The free end of an electronics tray, with a share of at most 10 N, needs a rest inside an underwater vehicle's tube, which is slid over tray and rest together. Heights are from the tube's axis: the raw bore has a radius of 68.25 to 69.75 mm, and the tray is a channel 88 mm wide whose 3 mm floor has its underside at -42 mm and two M3 threads 24 mm to either side of the middle. When the tail is fitted, a 57 mm square motor and a board 75 mm wide by 60 mm high, both centred on the axis, slide past above the tray with plugs up to 49 mm high, and any water in the bottom must be able to run through to a leak probe; 30 a year.

Motor, board and plugs need the whole space above the tray, so a full disc is out. What remains is the lower part of one, open at the top and cut off 8 mm above the axis.

Its rim has a radius of 67.75 mm, which enters even the tightest raw bore with 0.5 mm to spare. The slot is 88.6 mm wide, 0.3 mm a side more than the tray, and its floor supports the tray at -42 mm. The two cheeks keep the tray from shifting sideways.

Two M3 screws go up from below into the tray's floor. Their heads lie deep in 6.5 mm bores, so they cannot scratch the tube. A notch 5 mm deep at the bottom lets water past.

Acetal slides along an aluminium bore without scoring it. The load is small, and 10 mm of thickness gives room round the screw bores. All but those bores is one outline, milled from plate.

The part in FreeCAD (millimetres):

```python
"""Tray cradle. The origin lies on the tube's axis, with y upward and z along the tube."""

import FreeCAD as App
import Part
from FreeCAD import Vector
from math import cos, radians, sin, sqrt

CLEAR = {2: 2.4, 3: 3.4, 4: 4.5, 5: 5.3}
TRAY_FLOOR = -39
TRAY_THICK = 3
TRAY_WIDTH = 88
DISC_R, DISC_THICK, DISC_PLAY, CRADLE_TOP = 67.75, 10, 0.3, 8
LIMBER_R, LIMBER_DEPTH = 14, 5  # a notch under each disc lets bilge water run to the leak probes
DISC_SCREWS, DISC_SCREW_SEAT, DISC_SCREW_BORE = (24, -24), -51, 6.5


def drilled(shape, places, d, depth, above=0):
    """Holes down the z of each place; with above, a counterbore or spot face over it."""
    for place in places:
        hole = Part.makeCylinder(d / 2, depth + above, Vector(0, 0, -depth))
        shape = shape.cut(hole.transformed(place.toMatrix()))
    return shape


def disc_sketch():
    """A slot for the tray, open at the top in a cradle."""
    floor = TRAY_FLOOR - TRAY_THICK
    wall = TRAY_WIDTH / 2 + DISC_PLAY
    corner, tip = 3.5, 4

    # the limber notch meets the rim
    limber_y = LIMBER_DEPTH - DISC_R - LIMBER_R
    notch_y = (limber_y**2 + DISC_R**2 - LIMBER_R**2) / (2 * limber_y)
    notch_x = sqrt(DISC_R**2 - notch_y**2)

    # centres of the rounded tips and of the slot's corners
    tip_y = CRADLE_TOP - tip
    outer_x = sqrt((DISC_R - tip)**2 - tip_y**2)
    inner_x = wall + tip
    corner_x, corner_y = wall - corner, floor + corner
    rim = DISC_R / (DISC_R - tip)

    def half(side):
        """One side's edges, from the limber notch round to the slot's floor."""
        def at(x, y, r=0, angle=0):
            return Vector(side * (x + r * cos(radians(angle))), y + r * sin(radians(angle)), 0)

        return [
            Part.Arc(at(notch_x, notch_y), at(0, 0, DISC_R, -30), at(outer_x * rim, tip_y * rim)).toShape(),
            Part.Arc(at(outer_x * rim, tip_y * rim), at(outer_x, tip_y, tip, 45), at(outer_x, CRADLE_TOP)).toShape(),
            Part.LineSegment(at(outer_x, CRADLE_TOP), at(inner_x, CRADLE_TOP)).toShape(),
            Part.Arc(at(inner_x, CRADLE_TOP), at(inner_x, tip_y, tip, 135), at(wall, tip_y)).toShape(),
            Part.LineSegment(at(wall, tip_y), at(wall, corner_y)).toShape(),
            Part.Arc(at(wall, corner_y), at(corner_x, corner_y, corner, -45), at(corner_x, floor)).toShape(),
        ]

    slot_floor = Part.LineSegment(Vector(corner_x, floor, 0), Vector(-corner_x, floor, 0)).toShape()
    limber = Part.Arc(Vector(-notch_x, notch_y, 0), Vector(0, limber_y + LIMBER_R, 0), Vector(notch_x, notch_y, 0)).toShape()
    return Part.Face(Part.Wire(half(1) + [slot_floor] + half(-1)[::-1] + [limber]))


def disc_screws():
    return [App.Placement(Vector(x, DISC_SCREW_SEAT, 0), App.Rotation(Vector(1, 0, 0), 90)) for x in DISC_SCREWS]


plate = disc_sketch().translated(Vector(0, 0, -DISC_THICK / 2)).extrude(Vector(0, 0, DISC_THICK))
plate = drilled(plate, disc_screws(), CLEAR[3], 10)
plate = drilled(plate, disc_screws(), DISC_SCREW_BORE, 0, above=16)

result = plate
Part.show(result)
```
